Two of these uprights, 120 mm apart, join a 222 kg brush head to the end of an arm. They stand on a flat steel strip, 1,000 mm long and centred under the main pivot. From the strip's top, the main pivot is a 30 mm pin 145 mm up; a 20 mm pin for the tilt cylinder lies 45 mm up and 420 mm towards the head's lower end. Each pin is locked by a small plate with two M8 screws, 42 mm apart along the strip, 23 mm below the main pin and 18 mm below the other. The cylinder pushes with 12 kN, and gusts load the head with 800 N across the pair. 120 a year, for dusty outdoor work.

Both pins must stay in line across the pair, and that decides how the part is made. I cut the cheeks from 12 mm S355 by laser, with both bores 2 mm smaller than drawn, weld them up, and only then bore and ream the two in line. A 1 mm chamfer at each mouth leads the pins in.

The outline follows the forces. A low band, at most 24 mm high, runs along the strip for the weld and rises into an ear at each pin. The main ear leaves at least 23 mm of steel between its bore and the outline, the smaller one about 16. The M8 holes come closer: 12 mm from the main bore and 14 mm from the other.

Pressure in the bores is mild: 6 kN on 20 × 12 mm is 25 MPa. Sideways is the weaker direction. If one cheek took all 800 N at a height of 145 mm, its foot, some 170 mm wide there, would see 28 MPa. The M8 threads for the locking plates are tapped straight into the cheek.

CAD program (FreeCAD, mm):

```python
"""Hanger cheek. The origin is the middle of the brush roller: the strip's top lies at y = 445, the main pin at (60, 590), and the head's lower end towards -x."""

import math
import FreeCAD as App
import Part
from FreeCAD import Vector

PZ = Vector(0, 0, 1)
SIDES = (-1, 1)
LEAD_IN = 1
CHEEK_T = 12
SMALL_PIN, TILT_PIN = 30, 20
KEEPER_W = 24
KEEPER_PITCH = 42
KEEPER_BITE = 4
HANG, TILT_ROD = (60, 590), (-360, 490)
SPINE_H = 50
SPINE_Y = 398
HANGER_L = 1000
HANGER_T = 10
SPINE_PAD_T = 12
HANGER_Y = SPINE_Y + SPINE_H / 2 + SPINE_PAD_T
PINS = dict(head=(HANG, SMALL_PIN, -90), tilt=(TILT_ROD, TILT_PIN, -90))


def keeper_place(name):
    place, d, angle = PINS[name]
    pin = App.Placement(Vector(*place, 0), App.Rotation(PZ, angle))
    return pin * App.Placement(Vector(d / 2 - KEEPER_BITE + KEEPER_W / 2 + 0.2, 0, 0), App.Rotation())


def outline(*corners, z=0):
    """A polygon's face at height z; a corner (x, y, r) is rounded."""
    points = [Vector(c[0], c[1], z) for c in corners]
    turns = []
    for i, (corner, p) in enumerate(zip(corners, points)):
        if len(corner) == 2:
            turns.append((p,))
            continue
        r = corner[2]
        back = (points[i - 1] - p).normalize()
        ahead = (points[(i + 1) % len(points)] - p).normalize()
        half = back.getAngle(ahead) / 2
        reach = r / math.tan(half)
        middle = p + (back + ahead).normalize() * (r / math.sin(half) - r)
        turns.append((p + back * reach, middle, p + ahead * reach))
    edges = []
    for i, turn in enumerate(turns):
        edges.append(Part.LineSegment(turns[i - 1][-1], turn[0]).toShape())
        if len(turn) == 3:
            edges.append(Part.Arc(*turn).toShape())
    return Part.Face(Part.Wire(edges))


def holes(d, *places):
    return [Part.makeCylinder(d / 2, CHEEK_T + 2, Vector(p[0], p[1], -CHEEK_T / 2 - 1)) for p in places]


def pin_holes(*names):
    """A cheek's bore for each pin, and the tapped holes for its keeper."""
    tools = []
    for name in names:
        tools += holes(PINS[name][1], PINS[name][0])
        tools += holes(8, *[keeper_place(name).multVec(Vector(0, s * KEEPER_PITCH / 2, 0)) for s in SIDES])
    return tools


def lead_ins(cheek):
    """Chamfers both mouths of a cheek's pin bores."""
    rims = [e for e in cheek.Edges
            if isinstance(e.Curve, Part.Circle) and len(e.Vertexes) == 1 and 2 * e.Curve.Radius > TILT_PIN - 1]
    return cheek.makeChamfer(LEAD_IN, rims)


foot, (x, y), (u, v) = HANGER_Y + HANGER_T, HANG, TILT_ROD
x0, x1, low = x - HANGER_L / 2 + 12, x + HANGER_L / 2 - 12, foot + 24
profile = outline((x0, foot), (x1, foot), (x1, low, 8), (x + 85, low, 30), (x + 38, y + 38, 36), (x - 38, y + 38, 36), (x - 85, low, 30),
                  (u + 60, low, 15), (u + 24, v + 26, 22), (u - 24, v + 26, 22), (x0, low - 12), z=-CHEEK_T / 2)
cheek = profile.extrude(PZ * CHEEK_T)
cheek = cheek.cut(pin_holes("head", "tilt"))
cheek = lead_ins(cheek)

result = cheek
Part.show(result)
```
